- Frame of a flange-mounted servo motor. It holds the stator and sheds much of 195 W. 3,000 a year, IP64.
- Datum: drive-end face, z = 0, on the shaft axis; +x is the connector side.
- Front cover: spigot 78.5, 6 long. Rear cover: spigot 80.5, 6 long, face at z = 225. Both are js7. M4 screws at (±25, ±40.5) reach in 14.2 in front and 11.2 behind.
- Steel stator, 80.1 ±0.05 across, z = 39 to 159, slid in from the rear. Peak 18 N m at about 110 °C.
- Stator key 8 x 7 x 25, centred on +x at z = 151.5. M5 stop screw on +x at z = 161, y = -9.
- Power connector on +x: seat 45.5 from the axis, z = 207.5, 16 hole, four M2.5 on a 19.8 square, 3.8 deep. Rating plate 70 x 26 at z = 139.
- M6 mounting screws, heads 10 across, on a 100 circle at the corners.
- Room: 105 square.

The section is the same from end to end apart from bores and holes, so I extrude it in 6063-T6. A casting this long would need draft along its bore. The die gives the fins, eight screw ports and a 33 mm flat that takes the connector and the rating plate.

The corner recesses have a 5.5 mm radius and clear the M6 heads, leaving 4 mm of wall round the stator. Between them the core is 90 mm across, with ten fins on each of three faces.

One holding bores all three diameters, so both covers line up with the stator. The stator's seat is 80, which grips the stack by 0.1 when cold. The 78.5 front bore leaves a shoulder as its stop. The 80.5 rear bore lets the stack pass freely until its seat. The grip eases at 110 °C, so a slot through the wall takes the key, and an M5 hole the stop screw. The M2.5 holes are blind, so they cannot leak.

The part in build123d (millimetres):

```python
"""Finned housing."""

import math
from build123d import *

SIZE = 91  # across the flats
FLANGE_T = 6
HOUSING_L = 225
NOTCH_R = 5.5  # in the four corner recesses
PORT_ALONG, PORT_OUT = 25, 40.5  # the eight screw places: along a face, and out from the axis
LEAD_IN = 0.5
TAP_DRILL = {2.5: 2.05, 3: 2.5, 4: 3.3, 5: 4.2}
PITCH = {2.5: 0.45, 3: 0.5, 4: 0.7, 5: 0.8}
BAND = 59  # over the outer fins
CORE_D = 90
FINS, FIN_T, FIN_PITCH, OUTER_FIN_T, FIN_TIP_R = 8, 2, 6.2, 2.2, 0.4  # eight inner fins between two outer ones
PORT_GAP = 1.8  # opening of a screw port
PORT_FUNNEL, PORT_LIP = 1.8, 2.1  # depth of the channel above it, at its sides and at the lips, which lie 0.3 lower
PORT_THREAD = 16
LAND_W = 33  # flat for the power connector and the rating plate
FRONT_BORE, STATOR_D, REAR_BORE = 78.5, 80, 80.5
POWER_AT = 213.5
SOCKET_HOLES = 19.8
SOCKET_WAY_D = 16
SOCKET_TAP = 4.6
STACK_AT, SHEETS, SHEET_T = 45, 240, 0.5
STATOR_KEY = (8, 7, 25)
STATOR_KEY_OUT = 5
LOCK_Y = -9
LOCK_L = 8
LOCK_GAP = 0.3
DOG_D = 3.5
HALF = SIZE / 2
STACK_L = SHEETS * SHEET_T
STACK_END = STACK_AT + STACK_L
STATOR_KEY_AT, LOCK_AT = STACK_END + STATOR_KEY_OUT - STATOR_KEY[2] / 2, STACK_END + LOCK_GAP + DOG_D / 2
BODY_PORTS = [(x * PORT_ALONG, y * PORT_OUT) for x, y in ((1, 1), (-1, 1), (-1, -1), (1, -1))]
SOCKET_SCREWS = [(x * SOCKET_HOLES / 2, y * SOCKET_HOLES / 2) for x, y in ((1, 1), (-1, 1), (-1, -1), (1, -1))]
UP = (Align.CENTER, Align.CENTER, Align.MIN)


def lean(depth, angle):
    return depth * math.tan(math.radians(angle))


def outline(points):
    """A flat face through (u, v) or (u, v, corner radius)."""
    with BuildSketch() as flat:
        Polygon(*[p[:2] for p in points], align=None)
        for u, v, radius in (p for p in points if len(p) == 3):
            fillet(flat.vertices().sort_by_distance((u, v, 0))[0], radius)
    return flat.sketch


def half_section(points):
    """The face through (radius, z) that is revolved about z."""
    return Plane.XZ * outline(points)


def cross(width):
    """The body's outline: a square with four corner recesses."""
    with BuildSketch() as flat:
        Rectangle(SIZE, width)
        Rectangle(width, SIZE)
        fillet(flat.vertices().sort_by_distance((0, 0, 0))[:4], NOTCH_R)
    return flat.sketch


def tapped(d, thread, drill):
    """A blind tapped hole from z = 0 downward, with the drill's point."""
    core = TAP_DRILL[d] / 2
    with BuildPart() as hole:
        revolve(half_section([(0, 0), (0, -drill - lean(core, 20)), (core, -drill), (core, -thread), (d / 2, -thread), (d / 2, 0)]), Axis.Z)
    return hole.part


def side_face(z):
    """The connectors' face at a place along the axis: its x points to the drive end, its z outward."""
    return Location((HALF, 0, z), (0, 90, 0))


def housing_section(bore):
    """The extruded profile: fins on a round core, eight screw ports, and a land on the connectors' side."""
    outer_fin = BAND / 2 - OUTER_FIN_T
    inner_fin = (FINS - 1) * FIN_PITCH / 2 + FIN_T / 2
    funnel, lip = HALF - PORT_FUNNEL, HALF - PORT_LIP
    with BuildSketch() as channels:
        with GridLocations(FIN_PITCH, 0, FINS - 1, 1):
            Rectangle(FIN_PITCH - FIN_T, SIZE, align=(Align.CENTER, Align.MIN))
        Circle(CORE_D / 2, mode=Mode.SUBTRACT)
        add(outline([(inner_fin, SIZE), (inner_fin, funnel), (PORT_ALONG - PORT_GAP / 2, lip), (PORT_ALONG - PORT_GAP / 2, PORT_OUT),
                     (PORT_ALONG + PORT_GAP / 2, PORT_OUT), (PORT_ALONG + PORT_GAP / 2, lip), (outer_fin, funnel), (outer_fin, SIZE)]))
        with Locations((PORT_ALONG, PORT_OUT)):
            Circle(TAP_DRILL[4] / 2)
        mirror(about=Plane.YZ)
    with BuildSketch() as section:
        add(cross(BAND))
        with PolarLocations(0, 4):
            add(channels.sketch, mode=Mode.SUBTRACT)
        Rectangle(HALF, LAND_W, align=(Align.MIN, Align.CENTER))
        fillet([v for v in section.vertices() if max(abs(v.X), abs(v.Y)) > HALF - 0.01 and (abs(v.Y) > LAND_W / 2 - 0.01 or v.X < 0)], FIN_TIP_R)
        Circle(bore / 2, mode=Mode.SUBTRACT)
    return section.sketch


HOUSING_BORE = [  # (radius, z), from the drive end
    (FRONT_BORE / 2 + LEAD_IN, 0), (FRONT_BORE / 2, 3 * LEAD_IN), (FRONT_BORE / 2, STACK_AT - FLANGE_T), (STATOR_D / 2, STACK_AT - FLANGE_T),
    (STATOR_D / 2, STACK_END - FLANGE_T + 1), (REAR_BORE / 2, STACK_END - FLANGE_T + 2), (REAR_BORE / 2, HOUSING_L - 3 * LEAD_IN), (REAR_BORE / 2 + LEAD_IN, HOUSING_L)]
SOCKET_DRILL = SOCKET_TAP + 1.6 * PITCH[2.5]

with BuildPart() as housing:
    extrude(housing_section(FRONT_BORE), HOUSING_L)
    revolve(half_section([(0, 0), *HOUSING_BORE, (0, HOUSING_L)]), Axis.Z, mode=Mode.SUBTRACT)
    with Locations((0, 0, 0), (0, 0, HOUSING_L - PORT_THREAD)), Locations(*BODY_PORTS):
        Cylinder(2, PORT_THREAD, align=UP, mode=Mode.SUBTRACT)  # M4
    with Locations(side_face(POWER_AT - FLANGE_T)):
        Hole(SOCKET_WAY_D / 2, 10)
        with Locations(*SOCKET_SCREWS):
            add(tapped(2.5, SOCKET_TAP, SOCKET_DRILL), mode=Mode.SUBTRACT)
    with Locations(side_face(LOCK_AT - FLANGE_T)), Locations((0, LOCK_Y)):
        Hole(2.5, LOCK_L)  # M5
    with BuildSketch(Plane(side_face(STATOR_KEY_AT - FLANGE_T))):
        SlotOverall(STATOR_KEY[2], STATOR_KEY[0])  # P9
    extrude(amount=-STATOR_KEY[1], mode=Mode.SUBTRACT)

result = housing.part
```
